This is the inner half of a sewer crawler's wheel: it takes the drive from the axle and clamps a rubber tyre against an outer disc. Measured outward from the body's side, a fixed circlip with lugs 24 mm across stands 0.8 mm proud, a fixed seal carrier 16.9 mm across reaches 6.3 mm, and the axle ends in a hexagon, 5.95 mm across flats, from 6.7 to 10.5 mm. The disc is 35.5 mm across, its inner face is at 12.5 mm, and it has a 13.96 mm spigot 2 mm long and three M3 screws on a 22.5 mm circle that reach 5.5 mm past that face. Peak torque is 0.76 N m and a wheel may carry 110 N, in grit and sewage; 800 a year, with worn tyres changed in our workshop.

The fixed carrier sits where a hub would normally be solid, so the back is hollowed 17.8 mm wide and 5.3 mm deep around it. The narrow gap is packed with grease and keeps silt from the seal. The hub starts 1.5 mm off the body, clear of the circlip.

What is left in the middle is a broached 6 mm hexagon, 3.6 mm long with its lead-in. A 14 mm bore outside it centres the disc's spigot.

The tyre sits on a 29 mm barrel against a flange 35.5 mm across and 2.5 mm thick. Three half-round notches, cut with a 5 mm tool on a 30 mm circle, key the rubber so that it can't creep round under torque. They lie midway between the M3 threads, which are blind and 6.5 mm deep.

It is turned from 6061-T6, then milled, broached and anodised against sewage.

The part in build123d (millimetres):

```python
"""Inner hub. Its back lies on z = 0, 1.5 mm off the body's side, and z points outward.

AXLE_END_Y, TYRE_Y and DISC_Y are measured from the crawler's middle, 22 mm inside the body's side.
"""

from build123d import *

PITCH = {2: 0.4, 2.5: 0.45, 3: 0.5, 4: 0.7, 8: 1}
RUN_OUT = 2  # pitches of drilled hole under a blind thread
MEDIUM = 3
LEAD_IN = 0.3
AXLE_END_Y = 32.5
HEX = 6
TYRE_W = 13.5
TYRE_Y = 23.5
DISC_D, DISC_T = 35.5, 2.5
DISC_Y = TYRE_Y + TYRE_W
HUB_SCREWS, HUB_PCD, HUB_THREAD_DEPTH = 3, 22.5, 6.5
HUB_L, BARREL_D = TYRE_W - DISC_T, 29  # inner hub
NEST_D, NEST_DEPTH = 17.8, 5.3  # the carrier reaches into the hub; the gap is packed with grease against silt
PILOT_D = 14
PILOT_L = DISC_Y - DISC_T - AXLE_END_Y
KEY_D, KEY_PCD = 5, 30  # the tyre's three keys
UP = (Align.CENTER, Align.CENTER, Align.MIN)
DOWN = (Align.CENTER, Align.CENTER, Align.MAX)
UNDERSIDE = Rot(180, 0, 0)


def tap_drill(size):
    return size - PITCH[size]


def drill_depth(size, thread_depth):
    return thread_depth + RUN_OUT * PITCH[size]


def tapped_hole(size, depth):
    """A blind thread and its drilled run-out, at the current locations."""
    Cylinder(size / 2, depth, align=DOWN, mode=Mode.SUBTRACT)
    Cylinder(tap_drill(size) / 2, drill_depth(size, depth), align=DOWN, mode=Mode.SUBTRACT)


def lead_in(diameter, size=LEAD_IN):
    """A 45 degree chamfer at the mouth of a bore, at the current locations."""
    Cone(diameter / 2 - 3 * size, diameter / 2 + size, 4 * size, align=DOWN, mode=Mode.SUBTRACT)


def hexagon_socket(top, across_flats, depth):
    with BuildSketch(Plane.XY.offset(top)) as socket:
        RegularPolygon(across_flats / 2, 6, major_radius=False)
    extrude(socket.sketch, amount=-depth, mode=Mode.SUBTRACT)


with BuildPart() as hub:
    Cylinder(DISC_D / 2, DISC_T, align=UP)
    Cylinder(BARREL_D / 2, HUB_L, align=UP)
    Hole(NEST_D / 2, NEST_DEPTH)
    with Locations((0, 0, HUB_L)):
        Hole(PILOT_D / 2, PILOT_L + 0.1)
    chamfer(hub.edges().filter_by(GeomType.CIRCLE).group_by(Axis.Z)[-1], LEAD_IN)
    hexagon_socket(HUB_L, HEX, HUB_L)
    with Locations((0, 0, NEST_DEPTH)), Locations(UNDERSIDE):
        lead_in(HEX + 2 * LEAD_IN)
    with Locations((0, 0, HUB_L)):
        with PolarLocations(HUB_PCD / 2, HUB_SCREWS):
            tapped_hole(MEDIUM, HUB_THREAD_DEPTH)
        with PolarLocations(KEY_PCD / 2, HUB_SCREWS, 180):
            Hole(KEY_D / 2, HUB_L - DISC_T)

result = hub.part
```
